A trencher's digging chain, pulled with up to 9.1 kN through wet, stony soil, needs something to run on where it sags or is pushed toward the boom. Distances are along the boom from the drive spindle and out from the boom's middle line: a flat steel bar, 77 mm wide, has its outer face 48.5 mm out and runs from 205 to 700 mm, and the taut chain's rollers pass 57.0 mm out plus 0.0315 mm for each millimetre along. There are 26 mm between the chain's inner side plates, which reach 4 mm further in than the rollers. Each boom needs one rail above and one below, so 800 a year.

Grit wears this part away, so it is 450 HB wear steel, laser cut from 20 mm plate. The 20 mm stands between the chain's inner plates with 3 mm to spare on each side.

Its top edge follows the chain's 1.8 degree slope, 2 mm under the rollers. A taut chain runs free, and a slack or loaded one is caught at once. As the side plates reach 4 mm below the rollers, they overlap the rail by 2 mm and keep the chain from wandering sideways.

The rail grows from about 13 mm high near the spindle to 28 mm at the nose end. The spindle end is ramped and both top corners are rounded, so that rollers don't catch. It is 485 mm long, which leaves 5 mm of bar at each end for the weld. This steel is preheated for welding, and powder coated afterwards.

The model, in FreeCAD:

```python
"""Wear rail."""

import math
import FreeCAD as App
import Part
from FreeCAD import Vector

BOOM_HALF = 38.5
CHAIN_PITCH = 42
SPROCKET_TEETH = 10
NOSE_PITCHES = 14
CHAIN_ROLLER = 22
SPROCKET_T = 20
SPROCKET_R, NOSE_R = [CHAIN_PITCH / 2 / math.sin(math.pi / n) for n in (SPROCKET_TEETH, NOSE_PITCHES)]
NOSE = 839.6  # the centre distance at which the chain is taut
CHAIN_TAPER = math.degrees(math.asin((NOSE_R - SPROCKET_R) / NOSE))


def top(x):
    return x, SPROCKET_R + x * math.tan(math.radians(CHAIN_TAPER)) - CHAIN_ROLLER / 2 - 2


def nearest_edge(shape, point):
    return min(shape.Edges, key=lambda e: e.CenterOfMass.distanceToPoint(point))


corners = [(210, BOOM_HALF + 10), (695, BOOM_HALF + 10), top(695), top(225)]
points = [Vector(x, y, -SPROCKET_T / 2) for x, y in corners]
profile = Part.Face(Part.makePolygon(points + points[:1]))
rail = profile.extrude(Vector(0, 0, SPROCKET_T))
rail = rail.makeFillet(10, [nearest_edge(rail, Vector(*top(695), 0))])
rail = rail.makeFillet(8, [nearest_edge(rail, Vector(*top(225), 0))])

result = rail
Part.show(result)
```
